- Closes one end of a motor's welded sheet stack and locates the parts bolted there. It serves at either end; 800 a year.
- Datum: shaft axis, x across, y up, in mm.
- Stack: 260 square, corners on a 310 circle. Weld grooves lie 54.5 either side of each flat's middle. Air ducts in the corners start at radius 108.
- The end winding passes through, up to radius 104.5.
- A shield's spigot, 221.97 diameter and 4 long, centres here within 0.03. The rear shield's flange reaches radius 113, with ears 122 wide up to 120 above and below the axis. The front shield covers the whole square but for its corners, which are open beyond radius 129.5 and 61 off both centre lines.
- Four M10 bolts pass at (±52, ±111), each pulling 22.5 kN.
- Four M8 screws hold a housing at (±115, ±52) and reach 13 deep.
- 6 mm dowels sit tight at (34, -113), (119, 34) and (-119, -34).

The plate must weld to the stack, hold threads and carry an accurate register. S235 welds readily, and the contour is laser-cut from plate. At 15 mm thick it gives the M8 screws their full 13 mm of thread.

The winding passes a 210 mm window. Behind the joint face this opens to a 222 mm register, 4.5 mm deep, so the 4 mm spigot never bottoms and the shield seats on the face. Face and register are finished after welding, which would otherwise pull them out of true.

The duct mouths start at radius 129.5 and 65 mm off both centre lines. That keeps them within the front shield's open corners, and clear of the rear shield's round flange and of its ears, so they don't break into either joint face. Tie holes are 11 mm and leave 6 mm of wall to the register. The eight grooves continue those of the stack, so one bead runs through. Each side also has a notch 26 mm wide and 5 deep.

The model, in FreeCAD:

```python
"""End plate."""

import FreeCAD as App
import Part
from FreeCAD import Vector
import math

FRAME, CORNER_R = 260, 155
FLAT = FRAME / 2
END_PLATE = 15
GROOVE_AT, GROOVE_W, GROOVE_FLOOR, GROOVE_DEEP = 54.5, 20, 10, 4
BEAD_R, BEAD_HIGH = 3.5, 1.8
DUCT_IN, DUCT_SIDE, DUCT_WALL, DUCT_R = 129.5, 65, 6.5, 4
NOTCH_AT, NOTCH_W, NOTCH_DEEP = 28, 26, 5
REGISTER, REGISTER_DEEP, REGISTER_LEAD, WINDING_ROOM = 222, 4, 0.6, 210
TIE_AT = (52, 111)
TIE_HOLE = 11
TIES = [(a * TIE_AT[0], b * TIE_AT[1]) for a in (1, -1) for b in (1, -1)]
LUG_AT = (115, 52)  # M8 screws of the rear housing
LUGS = [(a * LUG_AT[0], b * LUG_AT[1]) for b in (1, -1) for a in (1, -1)]
DOWEL_SEAT = 5.97
SHIELD_DOWEL, HOUSING_DOWEL = (34, -113), (119, 34)
HOUSING_DOWELS = [(a * HOUSING_DOWEL[0], a * HOUSING_DOWEL[1]) for a in (1, -1)]


def four_sides(shape):
    return [shape.rotated(Vector(0, 0, 0), Vector(0, 0, 1), angle) for angle in (0, 90, 180, 270)]


def upright_edges(shape):
    return [e for e in shape.Edges if e.BoundBox.ZLength > END_PLATE / 2]


def body_outline():
    square = Part.makeBox(FRAME, FRAME, END_PLATE, Vector(-FLAT, -FLAT, 0))
    return square.common(Part.makeCylinder(CORNER_R, END_PLATE))


def grooved_outline():
    """The stack's outline: eight grooves, each with the bead that is welded along it."""
    floor = FLAT - GROOVE_DEEP
    bead_half = math.sqrt(BEAD_R**2 - (BEAD_R - BEAD_HIGH)**2)
    bead_start, bead_end = Vector(floor, bead_half, 0), Vector(floor, -bead_half, 0)
    sides = Part.makePolygon([
        bead_end,
        Vector(floor, -GROOVE_FLOOR / 2, 0),
        Vector(FLAT, -GROOVE_W / 2, 0),
        Vector(FLAT, GROOVE_W / 2, 0),
        Vector(floor, GROOVE_FLOOR / 2, 0),
        bead_start,
    ])
    bead = Part.Arc(bead_start, Vector(floor + BEAD_HIGH, 0, 0), bead_end).toShape()
    groove = Part.Face(Part.Wire(sides.Edges + [bead])).extrude(Vector(0, 0, END_PLATE))
    grooves = []
    for y in (GROOVE_AT, -GROOVE_AT):
        grooves += four_sides(groove.translated(Vector(0, y, 0)))
    return body_outline().cut(grooves)


def duct(root, side, wall):
    """The air duct in one corner."""
    size = FLAT - wall - side
    window = Part.makeBox(size, size, END_PLATE, Vector(side, side, 0))
    window = window.common(Part.makeCylinder(CORNER_R - wall, END_PLATE))
    window = window.cut(Part.makeCylinder(root, END_PLATE))
    return window.makeFillet(DUCT_R, upright_edges(window))


def end_plate_blank():
    notch = Part.makeBox(2 * NOTCH_DEEP, NOTCH_W, END_PLATE,
                         Vector(FLAT - NOTCH_DEEP, NOTCH_AT - NOTCH_W / 2, 0))
    notch = notch.makeFillet(2, upright_edges(notch))
    blank = grooved_outline()
    blank = blank.cut(four_sides(duct(DUCT_IN, DUCT_SIDE, DUCT_WALL)))
    blank = blank.cut(four_sides(notch))
    return blank.cut(Part.makeCylinder(WINDING_ROOM / 2, END_PLATE))


def holes(radius, places):
    return [Part.makeCylinder(radius, END_PLATE + 2, Vector(x, y, -1)) for x, y in places]


plate = end_plate_blank()
register_floor = END_PLATE - REGISTER_DEEP - 0.5
plate = plate.cut(Part.makeCylinder(REGISTER / 2, END_PLATE - register_floor + 1, Vector(0, 0, register_floor)))
register_rim = [
    e for e in plate.Edges
    if isinstance(e.Curve, Part.Circle)
    and abs(e.Curve.Radius - REGISTER / 2) < 1e-4
    and abs(e.Curve.Center.z - END_PLATE) < 1e-4
]
plate = plate.makeChamfer(REGISTER_LEAD, register_rim)
plate = plate.cut(
    holes(TIE_HOLE / 2, TIES)
    + holes(8 / 2, LUGS)
    + holes(DOWEL_SEAT / 2, [SHIELD_DOWEL] + HOUSING_DOWELS)
)

result = plate.removeSplitter()
Part.show(result)
```
